- Outer body of a magnetic slider that runs along an air cylinder's tube and carries the load.
- Datum: the slider's middle, on the tube's axis.
- Inside goes a cartridge of magnets and bearings, 35.9 mm in diameter and 59 mm long. At each end follow a spacer, 36.8 mm in diameter and 2 mm thick, and an internal circlip DIN 472 37 x 1.5. End play is 0.05 mm in all, set at assembly: the last spacer is picked by gauge, from grades of 1.75 to 2.25 mm in steps of 0.05 mm.
- The load bolts to a flat face 23 mm from the axis, with four M5 screws at ±25 mm along and ±15 mm across, reaching up to 8 mm in.
- The cartridge pushes on a circlip with up to 440 N.
- Room: 55 mm square, 80 mm long.
- Dusty halls. 3,000 a year.

The section is the same all along, so I saw it from a hollow 6063 extrusion, 46 mm square with 3.5 mm corners. That puts the load face at 23 mm with little metal to remove. Then it is bored, grooved, tapped and anodised.

The circlips want a 37 mm bore, but that would leave only 0.4 mm between it and the screw holes' drilled ends. So only the mouths, 6 mm deep, are 37 mm. Between them the bore is 36 mm, which keeps 0.9 mm.

The circlip grooves are 39 mm in diameter and 1.6 mm wide, with their outer flanks 33.0 mm from the middle. At 70 mm overall, 2 mm of metal stands outside each. A push of 440 N bears on the groove's shoulder with about 4 MPa.

CAD program (FreeCAD, mm):

```python
"""Slider body. Square extrusion, bored and grooved, with four tapped holes in the load face."""

from math import radians, tan

import FreeCAD as App
import Part
from FreeCAD import Vector

EDGE = 0.3  # broken edge
DRILL_POINT = 140
SLIDER_W, SLIDER_L, SLIDER_R, SLIDER_MOUTH_D = 46, 70, 3.5, 37
SLIDER_BORE, SLIDER_MOUTH_L = 36, 6  # narrower than its mouths, to keep 0.9 of wall under the load holes
LOAD_ALONG, LOAD_ACROSS = 50, 30
LOAD_D = 5
LOAD_DEPTH = 8
LOAD_MOUTH_D = 5.6
LOAD_DRILL_D, LOAD_DRILL_DEPTH = 4.2, 9.2
CLIP_GROOVE_D, CLIP_GROOVE_W = 39, 1.6  # for DIN 472 37 x 1.5
CLIP_T = 1.5
SPACER_T = 2
CARTRIDGE_L = 59  # the stack between its two wear rings
END_PLAY = 0.05  # in all, with both clips on the outer flanks of their grooves; the wear rings take it up at 60 C
CLIP_AT = (CARTRIDGE_L + END_PLAY) / 2 + SPACER_T
CLIP_GROOVE_AT = CLIP_AT + CLIP_T - CLIP_GROOVE_W


def point_length(d):
    """Length of a drill's cone."""
    return d / 2 / tan(radians(DRILL_POINT / 2))


def rims(part, d, *heights):
    """The circular edges of diameter d about the z axis at these heights."""
    return [e for e in part.Edges
            if isinstance(e.Curve, Part.Circle) and abs(2 * e.Curve.Radius - d) < 1e-4
            and any((e.Curve.Center - Vector(0, 0, z)).Length < 1e-4 for z in heights)]


def tapped_hole(d, depth, drill_d, drill_depth, mouth_d):
    """The room of a blind, countersunk, tapped hole, from z = 0 downward."""
    sink = (mouth_d - d) / 2
    point = point_length(drill_d)
    mouth = Part.makeCone(d / 2, mouth_d / 2, sink, Vector(0, 0, -sink))
    thread = Part.makeCylinder(d / 2, depth - sink, Vector(0, 0, -depth))
    drill = Part.makeCylinder(drill_d / 2, drill_depth - depth, Vector(0, 0, -drill_depth))
    tip = Part.makeCone(0, drill_d / 2, point, Vector(0, 0, -drill_depth - point))
    return mouth.multiFuse([thread, drill, tip]).removeSplitter()


hole = tapped_hole(LOAD_D, LOAD_DEPTH, LOAD_DRILL_D, LOAD_DRILL_DEPTH, LOAD_MOUTH_D)
step = SLIDER_L / 2 - SLIDER_MOUTH_L

body = Part.makeBox(SLIDER_W, SLIDER_W, SLIDER_L, Vector(-SLIDER_W / 2, -SLIDER_W / 2, -SLIDER_L / 2))
body = body.makeFillet(SLIDER_R, [e for e in body.Edges if abs(e.CenterOfMass.z) < 1e-4])
body = body.cut(Part.makeCylinder(SLIDER_BORE / 2, SLIDER_L, Vector(0, 0, -SLIDER_L / 2)))
for z in (step, -SLIDER_L / 2):
    body = body.cut(Part.makeCylinder(SLIDER_MOUTH_D / 2, SLIDER_MOUTH_L, Vector(0, 0, z)))

ends = [e for e in body.Edges if abs(abs(e.CenterOfMass.z) - SLIDER_L / 2) < 1e-4]
body = body.makeChamfer(EDGE, ends + rims(body, SLIDER_BORE, -step, step))

for z in (CLIP_GROOVE_AT, -CLIP_GROOVE_AT - CLIP_GROOVE_W):
    body = body.cut(Part.makeCylinder(CLIP_GROOVE_D / 2, CLIP_GROOVE_W, Vector(0, 0, z)))

for x in (-LOAD_ACROSS / 2, LOAD_ACROSS / 2):
    for z in (-LOAD_ALONG / 2, LOAD_ALONG / 2):
        place = App.Placement(Vector(x, -SLIDER_W / 2, z), App.Rotation(Vector(1, 0, 0), 90))
        body = body.cut(hole.transformed(place.toMatrix()))

result = body
Part.show(result)
```
